- Keeps a wide wooden drawer running straight and off the painted case. It also stops the drawer when it is pushed shut. Two per washstand, 400 a year.
- Datums: the plane of the cupboard doors' faces, and the inner face of the case side.
- The case side offers flat faces from 20 to 76 mm and from 339 to 389 mm behind the datum plane. The back panel starts at 389 mm.
- A bearer 20 mm wide lies under the drawer's side, from 52.5 to 388.5 mm, its top at sliding level.
- Drawer side: 103 mm high, its outer face 6.5 mm from the case side. It wants 0.5 mm of play.
- Drawer front: its end laps to within 1 mm of the case side. The rear of this lap must come to rest at 7.5 mm.
- Drawer mass: 7.8 kg loaded. Humid room; rubbing contact.

With 6.5 mm between drawer and case and 0.5 mm of play asked for, the strip is 6 mm thick.

A height of 16 mm is enough to guide the lower part of the drawer's side. It also gives the stop about 5 × 16 = 80 mm² of end grain on each side, so the shock of closing runs along the fibres.

Its front end lies at 7.5 mm, where the drawer front must rest. The strip runs back to 388.5 mm, just short of the back panel. This full length guides the drawer's sides over the whole travel, and gives long glue lines on the bearer and on both flat faces of the case.

Maple resists the rubbing and takes oil and wax; paint would stick and wear. The piece has one plain section, so planing to thickness and sawing to length finish it.

The part in FreeCAD (millimetres):

```python
"""Drawer guide. Y = 0 is the plane of the doors' faces, and Z = 0 the bearer's top.
X = 0 is the middle of the strip's thickness, 3 mm from the case side."""

import FreeCAD as App
import Part
from FreeCAD import Vector

DEPTH = 395
STOCK, PLY = 20, 6
ROOM = 0.5
REAR = DEPTH - PLY
GUIDE_T = 6
GUIDE_H = 16
TAIL_L = 12
LIP_Y = STOCK - TAIL_L - ROOM  # the front's rebated ends stop against the guides

result = Part.makeBox(GUIDE_T, REAR - ROOM - LIP_Y, GUIDE_H, Vector(-GUIDE_T / 2, LIP_Y, 0))
Part.show(result)
```
